We need the landing skid for one side of a 24 kg spraying drone, front and rear legs included. Two per machine, 1,000 a year.

Datum: the ground under the machine's centre; x sideways, y forward and back.

- The legs end in sockets bored 18.3 mm and 20 mm deep. Each leg's axis reaches its top at (108.3, ±141.3), 390 mm up. An M4 bolt crosses each leg 10 mm below that top, level and square to the leg's lean.
- A crossbar of 18 mm tube joins the two legs, its axis at x = 180 and 193 mm up, meeting theirs at y = ±213. The legs close its ends while it is being joined. The tank, clamped to it, keeps it from moving sideways.
- The legs run on in straight lines to the ground.

Worst case is a landing on slippery ground: 294 N straight up under each leg, with nothing on the ground to stop it splaying. Expect mud, stones and fertiliser.

One bent tube can be both legs and the runner, with no joint near the ground. The legs and the ground line lie in one plane, so it takes just two bends. The sockets set 18 mm outside; I choose 6061 with a 1.5 mm wall, bent in the softer T4 temper and then aged to T6. The bend radius is 36 mm on the centreline, twice the diameter, which keeps the tube round.

The crossbar is welded on just where the bending peaks, and that is the weak place. From there to the ground the leg leans out 67 mm each way, 95 mm in all. At worst 294 x 95 = 28 N m acts on a section modulus of 296 mm³: 94 MPa, against 96 to 110 for welded 6061. That is thin, so a drop test must settle it.

A 3 mm vent in each leg, hidden under the crossbar's end, lets hot air out during welding. The bolt holes are 4.5 mm. Powder coat goes on after welding.

The model, in CadQuery:

```python
"""Skid."""

import math
import cadquery as cq

SIDES = (1, -1)
CLEAR = {3: 3.4, 4: 4.5, 5: 5.5, 6: 6.6}  # clearance holes of metric screws
SKID_D, SKID_WALL, SKID_BEND_R = 18, 1.5, 36
SKID_X, SKID_Y, LEG_LEAN, LEG_TOP_Z = 247, 280, 20, 390
CROSSBAR_Z = 193
WELD_VENT_D = 3  # under each cope: the crossbar breathes through the legs while it is welded
FOOT_W = 24
FOOT_BOLT = 10


def leg_point(z, end=1):
    """A point of the right skid's leg at height z; end is the sign of y."""
    lean = (z - SKID_D / 2) * math.tan(math.radians(LEG_LEAN))
    return cq.Vector(SKID_X - lean, end * (SKID_Y - lean), z)


def leg_way(end):
    """The unit vector up a leg."""
    return (leg_point(LEG_TOP_Z, end) - leg_point(0, end)).normalized()


def leg_bolt(end):
    """The middle of that leg's bolt, which lies along z."""
    return cq.Plane(leg_point(LEG_TOP_Z, end) - leg_way(end) * FOOT_BOLT, normal=(-end, 1, 0))


def skid_vent(end):
    """Where the vent opens out of a leg; its z is square to the leg, and points into the crossbar."""
    up = leg_way(end)
    way = up.cross(cq.Vector(0, -end, 0)).cross(up).normalized()
    return cq.Plane(leg_point(CROSSBAR_Z, end) + way * (SKID_D / 2), normal=way)


corners = [leg_point(LEG_TOP_Z, -1), leg_point(SKID_D / 2, -1), leg_point(SKID_D / 2), leg_point(LEG_TOP_Z)]
path = cq.Wire.makePolygon(corners).fillet(SKID_BEND_R)
skid = (
    cq.Workplane(cq.Plane(corners[0], normal=corners[1] - corners[0]))
    .circle(SKID_D / 2)
    .circle(SKID_D / 2 - SKID_WALL)
    .sweep(path)
)
for end in SIDES:
    skid = skid.cut(cq.Workplane(leg_bolt(end)).circle(CLEAR[4] / 2).extrude(FOOT_W / 2, both=True))
    skid = skid.cut(cq.Workplane(skid_vent(end)).circle(WELD_VENT_D / 2).extrude(-2 * SKID_WALL))

result = skid
```
